The two side shells of a robot leave a gap at the nose, with the handlebar post behind it. A cover must close that gap. Heights are in mm above the floor; other sizes are from the post's axis.

- Post: 28 diameter, running on upwards. An M4 bolt comes through it from the rear at height 445.
- Two clamps round the post, at heights 174 to 189 and 303 to 318, reach 19 ahead of the axis.
- Floor plate: underside at 169, M4 thread 24 behind the axis.
- Shells end 22 either side. Their skin is a 220 radius, 14 ahead of the axis at the middle; above 230 it leans back on a 2,000 radius.
- Sensor ports start 49 either side at the nearest.
- The top deck's brim lies at about 485.
- A bumper pad moves below, top at 158. Pushed home, it stands 35 ahead of the axis and must still touch a wall first.
- Light knocks only; 200 a year.

The cover carries no load, but it has to follow a skin that curves two ways. Printing in PETG gives that fit without a tool. It is printed standing on its head, with 3 mm walls. The tongue then juts out 46 mm at 322 mm above the bed, so it needs a support from the bed up. So does the ledge at the foot, which juts out 5 mm at 314 mm; the boss needs a small one.

It is 58 mm wide, so it laps each shell by 7 mm and stays well clear of the sensor ports. Its back is cut to the shells' surface with 0.3 mm of play. It runs from 160 to 491 mm, which leaves 2 mm over the moving pad and hides the end of the deck's brim.

A ledge at the foot stands 30 mm ahead of the post's axis, so the pad still leads by 5 mm when pushed home. The post passes through an open slot in the top, and the cover slides on from the front. A boss with a threaded insert takes the bolt through the post, and a tongue screws up under the floor plate.

CAD program (build123d, mm):

```python
"""Nose ridge. Ahead is -y, z = 0 is the floor, and the axis of the post (the mast) stands at y = -330."""

from math import cos, radians, sin, sqrt
from build123d import *

AFT = (0, 1, 0)
UP = (0, 0, 1)
CLEAR = {3: 3.4, 4: 4.5, 5: 5.5, 6: 6.6}
WALL = 3  # printed PETG
NOSE_Y = -344
NOSE_R, SIDE_R, HIP_R = 220, 530, 220  # three tangent arcs make the plan
NOSE_A, HIP_A, TAIL_A = 60, 90, 156  # headings at which they end, from straight ahead
HEM_Z, WAIST_Z, TUMBLE_R = 118, 230, 2000  # upright from hem to waist, then leaning in
TOP_Z = 507
MAST_Y = -330
MAST_D = 28
RIDGE_W, RIDGE_Y, RIDGE_SIDE_Y, RIDGE_Z = 58, -355, -345, (160, 491)
LEDGE_Z, LEDGE, RIDGE_BOSS_Z = 177, 5, 445
PAN_Z = 169
RIDGE_SCREW = (0, MAST_Y + 24)


def block(x0, x1, y0, y1, z0, z1, mode=Mode.ADD):
    """A box by its limits."""
    with Locations(((x0 + x1) / 2, (y0 + y1) / 2, (z0 + z1) / 2)):
        Box(abs(x1 - x0), abs(y1 - y0), abs(z1 - z0), mode=mode)


def rod(d, z0, z1, at=((0, 0),), mode=Mode.ADD):
    """A cylinder along the z of each place."""
    with Locations(*at), Locations((0, 0, (z0 + z1) / 2)):
        Cylinder(d / 2, abs(z1 - z0), mode=mode)


def bore(d, z0, z1, at=((0, 0),)):
    rod(d, z0, z1, at, Mode.SUBTRACT)


def seat(point, way):
    """A place whose z points along way."""
    return Plane(point, z_dir=way).location


def heading(angle):
    return Vector(sin(radians(angle)), -cos(radians(angle)), 0)


def plan_arcs():
    """Centre, radius, first and last heading of each arc of the right flank."""
    nose = Vector(0, NOSE_Y + NOSE_R, 0)
    side = nose - heading(NOSE_A) * (SIDE_R - NOSE_R)
    hip = side + heading(HIP_A) * (SIDE_R - HIP_R)
    return [(nose, NOSE_R, 0, NOSE_A), (side, SIDE_R, NOSE_A, HIP_A), (hip, HIP_R, HIP_A, TAIL_A)]


def along_flank(profile, first, last):
    """A profile (x outward from the plan, y up) carried round the flank between two headings."""
    with BuildPart() as band:
        for centre, radius, a, b in plan_arcs():
            a, b = max(a, first), min(b, last)
            if a < b:
                start = Plane(centre + heading(a) * radius, x_dir=heading(a), z_dir=heading(a - 90))
                revolve(start * profile, Axis(centre, (0, 0, 1)), b - a)
    return band.part


def flank_profile(inset, back, low=HEM_Z - 40, high=TOP_Z + 20):
    """Between the flank's upright section, set in by inset, and the upright line x = back."""
    radius = TUMBLE_R - inset
    top = (sqrt(radius ** 2 - (high - WAIST_Z) ** 2) - TUMBLE_R, high)
    with BuildSketch() as profile:
        with BuildLine():
            Polyline(top, (back, high), (back, low), (-inset, low), (-inset, WAIST_Z))
            TangentArc((-inset, WAIST_Z), top, tangent=(0, 1))
        make_face()
    return profile.sketch


def ridge_section(inset):
    half = RIDGE_W / 2 - inset
    with BuildSketch() as section:
        with BuildLine():
            front = ThreePointArc((-half, RIDGE_SIDE_Y + inset / 2), (0, RIDGE_Y + inset), (half, RIDGE_SIDE_Y + inset / 2))
            Polyline(front @ 1, (half, MAST_Y + 12), (-half, MAST_Y + 12), front @ 0)
        make_face()
        fillet(section.vertices().group_by(Axis.Y)[0], 4.5 - inset)
    return section.sketch


def ridge_step(lead, low, high):
    with BuildPart() as step:
        extrude(Pos(0, -lead, low) * ridge_section(0), high - low, dir=UP)
        chamfer(step.edges().group_by(Axis.Z)[-1], 1.5)
    return step.part


low, high = RIDGE_Z
nose = along_flank(flank_profile(-0.3, -60), 0, 15)
with BuildPart() as ridge:
    extrude(Pos(0, 0, low) * ridge_section(0), high - low, dir=UP)
    chamfer(ridge.edges().group_by(Axis.Z)[-1], 1.5)
    add(ridge_step(LEDGE, low, LEDGE_Z))
    extrude(Pos(0, 0, low + WALL) * ridge_section(WALL), high - low - 2 * WALL, dir=UP, mode=Mode.SUBTRACT)
    add([nose, nose.mirror(Plane.YZ)], mode=Mode.SUBTRACT)
    with BuildSketch(Plane.XY.offset(high)):
        with Locations((0, MAST_Y + 10)):
            SlotCenterToCenter(20, MAST_D + 1, rotation=90)
    extrude(amount=-WALL, mode=Mode.SUBTRACT)
    # a boss against the mast and a tongue under the pan
    block(-8, 8, RIDGE_Y + WALL, MAST_Y - MAST_D / 2, RIDGE_BOSS_Z - 8, RIDGE_BOSS_Z + 8)
    bore(5, -8, 0, [seat((0, MAST_Y - MAST_D / 2, RIDGE_BOSS_Z), AFT)])  # M4 insert
    block(-12, 12, RIDGE_Y + WALL, RIDGE_SCREW[1] + 8, PAN_Z - 8, PAN_Z)
    bore(CLEAR[4], PAN_Z - 8, PAN_Z, [RIDGE_SCREW])

result = ridge.part
```
